Two fast wheels squeeze and throw each ball in a tennis ball machine; this is the core of one, needed 6,000 times a year. Measure from the ball's plane: the motor's 10 mm shaft comes from one side, with a shoulder at 14 mm and a key 3 mm wide that stands 1.2 mm proud, and a 15 mm washer closes it 8.5 mm beyond the plane. A polyurethane tread, 125 mm outside and 50 wide, is moulded round the core afterwards and must never slip. On the motor's side an inductive sensor, 42 mm off the axis, has its face at 21.5 mm and counts metal that passes at 1 mm. The wheel turns at up to 6,500 rpm, with 0.2 N m, and each ball presses on it with 450 N.

Turned from bar, the hub would start as 1.3 kg of aluminium and end mostly as swarf. At 6,000 a year a die-casting tool is worth having, so I cast it in A380 and cut only what must run true.

A web 4 mm thick joins the boss to a rim 110 mm across and 50 wide. Six ribs back it on the motor's side against the 450 N. Their edges lie 20.5 mm from the ball's plane, so they pass the sensor at 1 mm and are its marks too: 650 a second at full speed.

The rim is cast up to 0.8 mm larger in radius and turned to the bore. Three grooves, 4 mm wide and 1.5 deep, key the tread against creeping sideways, and primer bonds it. The boss fills the 22.5 mm between shoulder and washer, with a keyway 1.4 mm deep. At this speed the wheel has to be balanced, by drilling the web.

CAD program (CadQuery, mm):

```python
"""Launch hub."""

import math
import cadquery as cq

TREAD_W = 50
DRUM_R, DRUM_WEB, DRUM_BOSS, DRUM_RIBS = 55, (4.5, 8.5), (20, -14), 6
DRUM_STOCK, DRUM_GROOVE, DRUM_GROOVES = 0.8, (4, 1.5), (-13, 0, 13)  # the rim is turned true to the bore, with grooves that key the tread
BALANCE_D = 3
BALANCE_R = 42
MOTOR_SHAFT_D = 10
KEY, KEYWAY_W = (3, 16, 1.8, 1.4), 3.04  # DIN 6885: width, length, depth in shaft and hub; the hub's keyway is D10


def tan(degrees):
    return math.tan(math.radians(degrees))


def revolved(points, rounds=()):
    """A round piece from its half section (r, z); rounds: (radius, numbers of the corners to round)."""
    section = cq.Sketch().polygon([*points, points[0]])
    for radius, corners in rounds:
        for k in corners:
            corner = cq.selectors.NearestToPointSelector((*points[k], 0))
            section = section.reset().vertices(corner).fillet(radius)
    return cq.Workplane("XZ").placeSketch(section.reset()).revolve(360, (0, 0, 0), (0, 1, 0))


def drum_casting(bore):
    """The launch wheel's hub as cast; +z is its outer, dished side."""
    (web0, web1), (boss_d, boss_z), w = DRUM_WEB, DRUM_BOSS, TREAD_W / 2
    inside, rim = DRUM_R - 4.6, DRUM_R + DRUM_STOCK
    section = [(bore / 2 + 0.6, boss_z), (boss_d / 2 - 0.6, boss_z), (boss_d / 2, web0), (inside - 0.4, web0), (inside + 0.8, -w), (rim, -w), (rim - TREAD_W * tan(0.6), w), (inside + 0.4, w), (inside - 0.4, web1), (bore / 2, web1)]
    drum = revolved(section, [(1.5, [2, 3]), (3, [8])])
    profiles = [
        cq.Workplane("YZ", origin=(r, 0, 0))
        .polyline([(-2.1, web0 + 1), (-1.5, z), (1.5, z), (2.1, web0 + 1)])
        .close()
        .val()
        for r, z in ((boss_d / 2 - 2, boss_z + 2), (34, 4.5 - w), (inside + 1.5, 4.5 - w))
    ]
    rib = cq.Workplane(obj=cq.Solid.makeLoft(profiles, True))
    for i in range(DRUM_RIBS):
        drum = drum.union(rib.rotate((0, 0, 0), (0, 0, 1), 30 + i * 360 / DRUM_RIBS))
    return drum


def drum_rim():
    """The turned rim with its grooves: (r, z) from the inner side to the outer."""
    (wide, deep), w = DRUM_GROOVE, TREAD_W / 2
    grooves = [(DRUM_R - sunk, z + s * wide / 2) for z in DRUM_GROOVES for sunk, s in ((0, -1), (deep, -1), (deep, 1), (0, 1))]
    return [(DRUM_R, -w), *grooves, (DRUM_R, w)]


result = (
    drum_casting(MOTOR_SHAFT_D - 2)
    .cut(revolved([*drum_rim(), (DRUM_R + 2, TREAD_W / 2), (DRUM_R + 2, -TREAD_W / 2)]))
    .cut(cq.Workplane("XY").cylinder(TREAD_W, MOTOR_SHAFT_D / 2))
    .cut(cq.Workplane("XY").box(MOTOR_SHAFT_D / 2 + KEY[3], KEYWAY_W, TREAD_W, centered=(False, True, True)))
    .cut(cq.Workplane("XY").center(BALANCE_R, 0).cylinder(TREAD_W, BALANCE_D / 2))
)
```
